At the end of a palletizing arm this part carries the tool's drive, and a rod keeps it level. The datum is the pivot axis at the arm's mid-plane. The arm's nose is 124 mm wide; on each side a 32008 bearing needs a shoulder 80 mm out, with a 60 x 7 mm seal inside it. The vertical tool axis is 220 mm ahead. The reducer bolts on from below at 150 mm under the pivot, with a 144 mm spigot and twelve M8 on 162 mm; the motor from above, 115 mm under it, with a 110 mm pilot and four M8 on 145 mm. The rod's 32 mm pin is 230 mm ahead and 193 mm up, held between 121 and 146 mm to one side. The arm's cables need a clip just past the pivot. It holds 145 kg in all, and hard stops bring 6 kN in the rod. It gets hosed; 1,000 a year.

Every kilogram here is swung by the whole arm, so I cast it in A356, heat treated to T6, at well under half the weight of iron. Sand casting round one core gives the fork, drive ring and lever in one piece.

The ring is 214 mm across and 35 mm high, with the reducer's seat below and the motor's above on one bore. Two ears, from 66 to 112 mm out, straddle the arm's nose and hold bearings and seals.

The rod pulls on one side only and would twist the fork. A 40 x 40 mm bridge ties the ears together, and the lever's root runs along its ear up to the bearing boss. A tongue on the bridge takes the cable clip.

Oil goes in through a tapped boss on the ring. Fits are cut after heat treatment, which would move them. The lever rises high beside the motor's face, so that face is cut from below through the bore.

The part in CadQuery (millimetres):

```python
"""Wrist housing, drawn in side view from the pivot axis at the arm's mid-plane: X to the rear, so that ahead is -X, Y up, Z along the pivot away from the rod."""

import math
import cadquery as cq


def polar(radius, angle, about=(0, 0)):
    return about[0] + radius * math.cos(math.radians(angle)), about[1] + radius * math.sin(math.radians(angle))


def ring(radius, count, start=0):
    return [polar(radius, start + 360 * k / count) for k in range(count)]


# Holes are given as points, diameter, depth and, where it applies, through
NEAR, FAR = SIDES = 1, -1  # the side away from the rod, the rod's side
FLANGE_OUT = 220
FRONT_LEG = (300, 140)  # distance and angle from the pivot to the rod's pin
STOCK, DRAFT, LEAD_IN = 3, 1.5, 0.8
TIGHT = 0.04
PITCH = {6: 1, 8: 1.25, 14: 1.5}
PLUG_D = 14
ARM_BUNDLE = 12
MOTOR_PILOT = 110
MOTOR_SCREWS = (ring(72.5, 4, 45), 8, 16)
BEARING_OUTSIDE = 68
PIVOT_EAR, PIVOT_FACE, PIVOT_CUP = 66, 112, 80
PIVOT_SEAL, PIVOT_SEAL_W = 60, 7
WRIST_R = 56
SEAL_LEAD = 4.5  # from the seal to the bearing's shoulder: room for the cone on the shaft that leads into the lip
LEVEL_EYE = (42, 17)
LEVEL_PLANE = 167
LEVEL_GAP = 4
LUG_T = 25
LEVEL_PIN_D = 32
LEVEL_PIN_FLANGE = (60, 4)
LEVEL_PIN_SCREWS = (ring(23, 2, 90), 6, 14)
LEVER_IN = LEVEL_PLANE - LEVEL_EYE[1] - LEVEL_GAP
LUG_SEAT = [(LEVEL_PIN_D, LUG_T + 0.5)]
WRIST_RING_R = 107
WRIST_COLLAR_R = 91
WRIST_RING_TOP = -115
WRIST_RING_BOTTOM = -150
WRIST_SEAT = [(144, 6), (126, 14), (MOTOR_PILOT, WRIST_RING_TOP - WRIST_RING_BOTTOM + STOCK + 1)]
WRIST_SCREWS = (ring(81, 12), 8, 22)
WRIST_CLIP, BRIDGE_T, BRIDGE_BACK, BRIDGE_W, BRIDGE_FILLET = ((-36, -20), 44, -6), 40, 44, 40, 5
TONGUE_T, TONGUE_HALF, TONGUE_TIP = 14, 17, 12
WRIST_CLIP_THREAD = ([(0, 0)], 6, TONGUE_T, True)
PLUG_THREAD = ([(0, 0)], PLUG_D, 15)
FILLER_ANGLE = 15
FILLER_Y = -130
FILLER_BOSS = 32
FILLER_WAY = (8, 56)


def belt(*circles):
    """The outline that runs anticlockwise round circles (x, y, r); a negative radius is a hollow curve."""
    normals = [math.degrees(math.atan2(b[1] - a[1], b[0] - a[0]) - math.acos((a[2] - b[2]) / math.dist(a[:2], b[:2])))
               for a, b in zip(circles, circles[1:] + circles[:1])]
    outline = cq.Workplane("XY").moveTo(*polar(circles[0][2], normals[-1], circles[0][:2]))
    for k, (*centre, r) in enumerate(circles):
        come, go = normals[k - 1], normals[k]
        turn = (go - come) % 360 if r > 0 else -((come - go) % 360)
        if k:
            outline = outline.lineTo(*polar(r, come, centre))
        outline = outline.threePointArc(polar(r, come + turn / 2, centre), polar(r, go, centre))
    return outline.close()


def disc(radius):
    return cq.Workplane("XY").circle(radius)


def slab(outline, root, top, edge=0, draft=DRAFT):
    """An outline drawn from root to top along Z, with draft and a rounded far edge."""
    body = outline.extrude(abs(top - root), taper=draft)
    if edge:
        body = body.faces(">Z").edges().fillet(edge)
    if top < root:
        body = body.mirror("XY")
    return body.translate((0, 0, root))


def turned(points):
    """A body of revolution about Z from its half profile (r, z)."""
    return cq.Workplane("XZ").polyline(points).close().revolve(360, (0, 0, 0), (0, 1, 0)).val()


def flank(side, distance, at=(0, 0)):
    """The face square to the pivots that looks to one side."""
    return cq.Plane((*at, side * distance), (side, 0, 0), (0, 0, side))


def level(height, x=0, up=1):
    """A level face of a piece drawn in side view."""
    return cq.Plane((x, height, 0), (1, 0, 0), (0, up, 0))


def edgewise(at, angle, z=0):
    """A face on the rim of a piece drawn in side view."""
    return cq.Plane((*at, z), (0, 0, 1), (*polar(1, angle), 0))


def cut(body, plane, tool, points=((0, 0),)):
    return body.cut(cq.Workplane(plane).pushPoints(list(points)).eachpoint(lambda loc: tool.moved(loc), True))


def spot_face(body, plane, d, stock=STOCK):
    return cut(body, plane, cq.Solid.makeCylinder(d / 2, stock + 1))


def seat(body, plane, lands):
    """A stepped bore of lands (diameter, depth) with a lead-in."""
    points, z = [(0, 0.5), (lands[0][0] / 2 + LEAD_IN + 0.5, 0.5)], LEAD_IN
    for d, depth in lands:
        points += [(d / 2, -z), (d / 2, -depth)]
        z = depth
    return cut(body, plane, turned([*points, (0, -z)]))


def drill(body, plane, points, d, depth):
    return cut(body, plane, cq.Solid.makeCylinder(d / 2, depth + 1, cq.Vector(0, 0, -depth)), points)


def tap(body, plane, points, d, depth, through=False):
    """Tapped holes: a blind one ends in its core hole and the drill's point."""
    if through:
        return drill(body, plane, points, d, depth + 1)
    r, core, deep = d / 2, round(d - PITCH[d], 1) / 2, depth + 2 * PITCH[d]
    point = core / math.tan(math.radians(59))
    tool = turned([(core, -deep), (core, -depth), (r, -depth), (r, 1), (0, 1), (0, -deep - point)])
    return cut(body, plane, tool, points)


def clip_reach(d):
    """From a P-clip's bundle to its screw."""
    return d / 2 + 9


def behind(face, shift, depth, length, height):
    """A pad behind a face on the rim, from the mid-plane up."""
    centre = face.toWorldCoords((0, shift, -depth / 2))
    plane = cq.Plane((centre.x, centre.y, 0), face.zDir, (0, 0, 1))
    return cq.Workplane(plane).rect(depth, length).extrude(height).edges("|Z").fillet(4)


# The seats of the bearing's cup and of the seal, each with its shoulder
SEAL_STOP = PIVOT_CUP - SEAL_LEAD - PIVOT_SEAL_W
EAR_BORE = PIVOT_SEAL - 6
EAR_SEAT = [
    (BEARING_OUTSIDE - TIGHT, PIVOT_FACE - PIVOT_CUP),
    (PIVOT_SEAL, PIVOT_FACE - SEAL_STOP),
    (EAR_BORE, PIVOT_FACE - PIVOT_EAR + 1),
]

LEVER_FACE = flank(NEAR, LUG_T - LEVER_IN, polar(*FRONT_LEG))
LEVER_CAST_FACE = flank(NEAR, LUG_T + STOCK - LEVER_IN, polar(*FRONT_LEG))
LEVER_HOLES = ([(34, -50), (2, -72)], 8, LUG_T + STOCK, True)  # M8 for customer equipment
RING_FACES = level(WRIST_RING_BOTTOM, -FLANGE_OUT, -1), level(WRIST_RING_TOP, -FLANGE_OUT)
FILLER_X, FILLER_Z = polar(WRIST_RING_R + 1, -FILLER_ANGLE, (-FLANGE_OUT, 0))
FILLER_FACE = cq.Plane(
    (FILLER_X, FILLER_Y, FILLER_Z),
    (0, 1, 0),
    (math.cos(math.radians(FILLER_ANGLE)), 0, -math.sin(math.radians(FILLER_ANGLE))),
)
WRIST_CLIP_FACE = edgewise(WRIST_CLIP[0], WRIST_CLIP[1] + 90, WRIST_CLIP[2] + clip_reach(ARM_BUNDLE))
WRIST_CORED, MOTOR_SPOT = MOTOR_PILOT - 3 * STOCK, (176, 39)


def wrist_casting():
    inner, outer = PIVOT_EAR, PIVOT_FACE
    low, high = WRIST_RING_BOTTOM - STOCK, WRIST_RING_TOP + STOCK
    wrist = (
        slab(belt((0, 0, WRIST_R - 3), (-222, -64, -52), (-236, -129, 10), (-118, -118, 20), (14, -36, 18)), inner, outer - 12, 5)
        .union(slab(belt((-212, -130, 10), (-116, -122, 19), (8, -46, 12), (-124, -92, -28)), inner, outer - 4, 4))
        .union(slab(disc(WRIST_R), inner, outer + STOCK, 10))
        .cut(slab(disc(EAR_BORE / 2 - STOCK), outer + STOCK, inner))
        .union(behind(WRIST_CLIP_FACE, -BRIDGE_BACK, BRIDGE_T, BRIDGE_W, inner + 2))
    )
    # The bridge's foot on the ear
    foot = WRIST_CLIP_FACE.toWorldCoords((0, -BRIDGE_BACK, -BRIDGE_T / 2))
    around = cq.selectors.BoxSelector(
        (foot.x - 30, foot.y - 30, inner - 1), (foot.x + 30, foot.y + 30, inner + 1), boundingbox=True
    )
    wrist = (
        wrist.edges(around).fillet(BRIDGE_FILLET)
        .union(behind(WRIST_CLIP_FACE, (TONGUE_TIP - BRIDGE_BACK) / 2, TONGUE_T, TONGUE_TIP + BRIDGE_BACK, TONGUE_HALF))
    )
    wrist = wrist.union(wrist.mirror("XY"))
    rim = turned([
        (WRIST_COLLAR_R, low), (WRIST_COLLAR_R + 1, low + 11), (WRIST_RING_R, low + 14), (WRIST_RING_R, high - 9),
        (WRIST_RING_R - 8, high), (WRIST_CORED / 2, high), (WRIST_CORED / 2, low),
    ])
    # The lever's root runs along the far ear up to its boss
    lever = belt((*polar(*FRONT_LEG), 45), (-338, 120, -80), (-330, -30, -94), (-260, -124, 18), (-130, -124, 18), (-62, -62, 20), (-82, 0, 20))
    root = belt((-258, -128, 11), (-132, -124, 15), (-62, -62, 15), (-80, -24, 15), (-205, -72, -44))
    return (
        wrist.union(cq.Workplane(obj=rim.moved(cq.Location(level(0, -FLANGE_OUT)))))
        .union(cq.Workplane(FILLER_FACE).circle(FILLER_BOSS / 2).extrude(-20).edges("%CIRCLE").chamfer(LEAD_IN))
        .union(slab(lever, LUG_T + STOCK - LEVER_IN, -LEVER_IN, 5))
        .union(slab(root, -inner - 4, LUG_T - LEVER_IN, draft=0))
    )


under, top = RING_FACES
wrist = wrist_casting()
wrist = spot_face(wrist, under, 2 * WRIST_RING_R)
wrist = seat(wrist, under, WRIST_SEAT)
wrist = tap(wrist, under, *WRIST_SCREWS)
wrist = spot_face(wrist, top, *MOTOR_SPOT)
wrist = seat(wrist, top, [(MOTOR_PILOT, 2)])
wrist = tap(wrist, top, *MOTOR_SCREWS)
wrist = tap(wrist, FILLER_FACE, *PLUG_THREAD)
wrist = drill(wrist, FILLER_FACE, PLUG_THREAD[0], *FILLER_WAY)
for side in SIDES:
    wrist = spot_face(wrist, flank(side, PIVOT_FACE), 2 * WRIST_R + 2)
    wrist = seat(wrist, flank(side, PIVOT_FACE), EAR_SEAT)
wrist = spot_face(wrist, LEVER_FACE, LEVEL_PIN_FLANGE[0] + 4)
wrist = seat(wrist, LEVER_FACE, LUG_SEAT)
wrist = tap(wrist, LEVER_FACE, *LEVEL_PIN_SCREWS)
wrist = tap(wrist, LEVER_CAST_FACE, *LEVER_HOLES)
wrist = tap(wrist, WRIST_CLIP_FACE, *WRIST_CLIP_THREAD)

result = wrist
```
